A shallow water tank hangs under a floor robot's tail with a mop cloth below it. This part closes the tank and clips it to the hull, so that a hand can pull it off.

Sizes are in mm from the robot's centre (y rearward) and the floor. The PC tank's rim is at 10: a circle of 124 radius cut off ahead of y 55, with a 2 mm wall and a ridge for ultrasonic welding. The hull's underside is at 12. Slots 7.8 wide in it lead to ledges at height 23, on the front side of the slots at (±93, 51) and on the rear side of those at (±72, 108). From the ledges down to the underside the slots narrow from 7.8 to 7.57 in width, and from 2.6 to 2.37 fore and aft. Round sockets, 7.6 wide, at (±94, 70) can take the cloth's drag of about 2 N. A full tank weighs 1.2 N. It is filled at (0, 108) through a 9 mm hole with a soft plug that has a pull tab. 50,000 a year.

The lid is welded to a PC tank, so it is PC too, which also suits snap hooks. The plate is 1.8 mm thick and stays 0.2 mm below the hull. A lip, 1.2 mm deep, centres it inside the tank's wall for the weld.

Four hooks stand on it, on tabs that reach beyond the tank's outline. The front pair is square and can't slip off. The rear pair has 45° ramps, so a pull at the rear frees it, and the front then unhooks. Each barb overlaps its ledge by 0.6 mm. A rear hook, 1.6 mm thick and 11.2 mm long, is strained by 3 x 1.6 x 0.6 / (2 x 11.2²) = 1.1%, which PC bears again and again. Its head measures 2.41 mm from barb to back, 0.04 mm more than the slot's mouth of 2.37 mm, and the hook also tilts as the rear swings down. The hull's designer is therefore asked to lengthen the two rear slots forward by 0.6 mm, to 3.2 mm at the ledges and 2.97 mm at the mouth, which leaves 2.97 - 2.41 = 0.56 mm for the tilt. The rear hooks are drawn for these longer slots, and jam in a hull without them. Hooks thinned by 0.6 mm instead would keep only (1.0 / 1.6)³ = 24% of their grip.

Two hollow pegs of 7.4 mm enter the sockets and keep the drag off the hooks. Openings under the barbs let the mould form them without slides. A shallow recess round the filling hole takes the plug's tab and a fingernail.

The model, in build123d:

```python
"""Tank lid."""

import math
from build123d import *

DRAFT, SHUT_OFF = 0.6, 3  # degrees on deep moulded walls, and on edges along which one half of a mould shuts on the other
CUT = Mode.SUBTRACT
LEFT, RIGHT = 1, -1
WALL = 2
HOOK_W, HOOK_T, BARB, LEDGE_GAP = 7, 1.2, 0.8, 0.2  # each barb overlaps its ledge by 0.6
TANK_R = 124
TANK_Y = 55
TANK_LID_Z = 10
TANK_TOP = 11.8
TANK_FRONT_HOOKS, TANK_REAR_HOOKS, TANK_REAR_HOOK_T = ((93, 51, 0), (-93, 51, 0)), ((72, 108, 180), (-72, 108, 180)), 1.6
TANK_HOOKS = TANK_FRONT_HOOKS + TANK_REAR_HOOKS
TANK_CATCH_Z = 23
FILLER_AT = (0, 108)
FILLER_D = 9


def both(*points):
    return [(s * x, y) for x, y in points for s in (LEFT, RIGHT)]


def slope(degrees):
    return math.tan(math.radians(degrees))


TANK_PEGS = both((94, 70))  # in the hull's two round sockets


def rectangle(x0, x1, y0, y1, r=0, grow=0):
    with BuildSketch() as sketch:
        with Locations(((x0 + x1) / 2, (y0 + y1) / 2)):
            Rectangle(abs(x1 - x0) + 2 * grow, abs(y1 - y0) + 2 * grow)
        if r:
            fillet(sketch.vertices(), r)
    return sketch.sketch


def outline(points, r=0):
    """A polygon; a point (x, y, "arc") is the middle of an arc between its neighbours."""
    with BuildSketch() as sketch:
        with BuildLine():
            for before, here, after in zip([points[-1], *points], points, [*points[1:], points[0]]):
                if len(here) == 3:
                    ThreePointArc(before, here[:2], after)
                elif len(after) == 2:
                    Line(here, after)
        make_face()
        if r:
            fillet(sketch.vertices(), r)
    return sketch.sketch


def slot(length, width, at=(0, 0)):
    with BuildSketch() as sketch:
        with Locations(at):
            SlotOverall(length, width)
    return sketch.sketch


def segment(r, y, rear=True, corner=0):
    """The part of a disc that lies behind, or ahead of, the line y."""
    x = math.sqrt(r * r - y * y)
    return outline([(-x, y), (x, y), (0, r if rear else -r, "arc")], corner)


def prism(sketch, z0, z1, draft=DRAFT):
    """The sketch stands at z0 and runs to z1. It narrows on the way by the draft, or widens if that is negative."""
    [face] = sketch.faces()
    solid = Solid.extrude(Pos(0, 0, z0) * face, (0, 0, z1 - z0))
    walls = [f for f in solid.faces() if abs(f.normal_at().Z) < 0.5]
    return solid.draft(walls, Plane((0, 0, z0), z_dir=(0, 0, z1 - z0)), draft) if draft else solid


def cone(at, d, z0, z1, draft=DRAFT):
    plane, h = Plane((*at[:2], z0), (1, 0, 0), (0, 0, z1 - z0)), abs(z1 - z0)
    return Solid.make_cone(d / 2, d / 2 - h * slope(draft), h, plane) if draft else Solid.make_cylinder(d / 2, h, plane)


def across(sketch, x0, x1):
    """A sketch (y, z) drawn out along x."""
    return Plane.YZ.location * prism(sketch, x0, x1, 0)


def pad(sketches, z0, z1, draft=DRAFT, mode=Mode.ADD):
    add([prism(s, z0, z1, draft) for s in (sketches if isinstance(sketches, list) else [sketches])], mode=mode)


def pocket(sketches, z0, z1, draft=DRAFT):
    pad(sketches, z0, z1, draft, CUT)


def posts(points, d, z0, z1, draft=DRAFT):
    add([cone(p, d, z0, z1, draft) for p in points])


def holes(points, d, z0, z1, draft=0):
    add([cone(p, d, z0, z1, draft) for p in points], mode=CUT)


def hook(root, catch, ramp=False, t=HOOK_T, w=HOOK_W, nose=2):
    """A snap arm from z = root, whose barb looks toward -y and bears at z = catch: squarely, or by a ramp of 45 degrees that lets go to a pull."""
    way, lean = math.copysign(1, catch - root), abs(catch - root) * slope(DRAFT)
    foot, crest = (catch - way * LEDGE_GAP, catch + way * (BARB - LEDGE_GAP)) if ramp else (catch, catch)
    end, back = catch + nose * way, t - (nose - 2) * slope(DRAFT)
    arm = outline([(lean, root), (lean + t, root), (back, end), (0.15, end), (-BARB, crest + 0.3 * way), (-BARB, crest), (0, foot)])
    return across(arm, -w, w) & prism(rectangle(-w / 2, w / 2, -4, 4), root, end + way, SHUT_OFF)


def hook_window(w=HOOK_W, back=0.15):
    """The opening through which the mould reaches the barb."""
    return rectangle(-w / 2, w / 2, -2 * BARB, back)


def hook_places(hooks):
    return [Location((x, y, 0), (0, 0, turn)) for x, y, turn in hooks]


def tank_plan(inset=0):
    return segment(TANK_R - inset, TANK_Y + inset, corner=6 - inset)


hooks = hook_places(TANK_HOOKS)
with BuildPart() as lid:
    pad(tank_plan(WALL + 0.15), TANK_LID_Z, TANK_LID_Z - 1.2, 3)
    pocket(tank_plan(WALL + 1.35), TANK_LID_Z, TANK_LID_Z - 1.2, 0)
    pad([tank_plan(), *[p * rectangle(-7.5, 7.5, -3.6, 15, 2) for p in hooks]], TANK_LID_Z, TANK_TOP, 0)
    pad(Pos(*FILLER_AT) * slot(FILLER_D + 17, FILLER_D + 7, (5, 0)), TANK_LID_Z, TANK_LID_Z - 1.2, 0)
    pocket(Pos(*FILLER_AT) * slot(FILLER_D + 14.4, FILLER_D + 4.4, (5, 0)), TANK_TOP - 1, TANK_TOP, 0)  # for the plug's tab and a fingernail
    holes([FILLER_AT], FILLER_D, TANK_LID_Z - 2, TANK_TOP)
    pocket([p * hook_window() for p in hooks], TANK_TOP + 1, TANK_LID_Z - 1, 0)
    # Square hooks hold the front, which comes free once the rear is pulled off its ramps. Two pegs take the drag.
    # The rear hooks need slots in the hull that measure 2.97 fore and aft at the mouth.
    add([p * hook(TANK_TOP, TANK_CATCH_Z) for p in hook_places(TANK_FRONT_HOOKS)])
    add([p * hook(TANK_TOP, TANK_CATCH_Z, ramp=True, t=TANK_REAR_HOOK_T) for p in hook_places(TANK_REAR_HOOKS)])
    posts(TANK_PEGS, 7.4, TANK_TOP, TANK_TOP + 2.8, 3)
    holes(TANK_PEGS, 4.4, TANK_TOP, TANK_TOP + 2.8, -3)

result = lid.part
```
